Each fused switch has six short conductors that carry 60 A between the parts of a pole; that makes 12,000 a year. One design is to serve two places.

Measure along the strap from the first fixing. In the upper place a fuse clip, 16 mm long, is riveted at 0 and a switch jaw, 12 mm long, at 17 mm. In the lower place a cable lug, 14 mm long, is held at 0 by an M4 screw from below, and a fuse clip is riveted at 17 mm. The rivets are Ø4. In both places a 4 mm screw with an 8 mm head fixes the strap to a moulded base at 33 mm.

The base holds the strap between two ribs 17.1 mm apart. Between the ribs the clips and jaws are up to 16.4 mm wide; above them the clips spread to 28 mm round the fuse. Keep the current density under 3 A/mm² at 60 A. The box is indoors and warm from its fuses.

At 60 A and 3 A/mm² the strap needs at least 20 mm² beside its holes. A 16 × 2 mm strip with 4.2 mm holes leaves 23.6 mm², or 2.5 A/mm². Copper ETP carries this with little heat of its own, and tin plating keeps the bolted and riveted joints sound.

The 16 mm width fits between the ribs with about 0.5 mm on each side, so they keep the strap from turning when its screws are tightened. Three equal holes at 0, 17 and 33 mm take a rivet, the M4 screw or the base screw, so the same piece fits both places.

It starts 8 mm before the first hole, level with the end of the fuse clip, and ends 6 mm past the last, beyond the screw's head. That makes a flat blank 47 mm long with no bends. At 12,000 a year it is blanked from strip.

The model, in CadQuery:

```python
"""Fuse strap."""

import cadquery as cq

STRIP = 2
RIVET_HOLE = 4.2
STRAP_W, STRAP_HOLES = 16, (0, 17, 33)
CLIP_L = 16

start, end = -CLIP_L / 2, STRAP_HOLES[2] + 6

result = (
    cq.Workplane("XY")
    .center(0, (start + end) / 2)
    .rect(STRAP_W, end - start)
    .extrude(STRIP)
    .edges("|Z")
    .fillet(1.5)
    .cut(
        cq.Workplane("XY")
        .pushPoints([(0, y) for y in STRAP_HOLES])
        .circle(RIVET_HOLE / 2)
        .extrude(STRIP)
    )
)
```
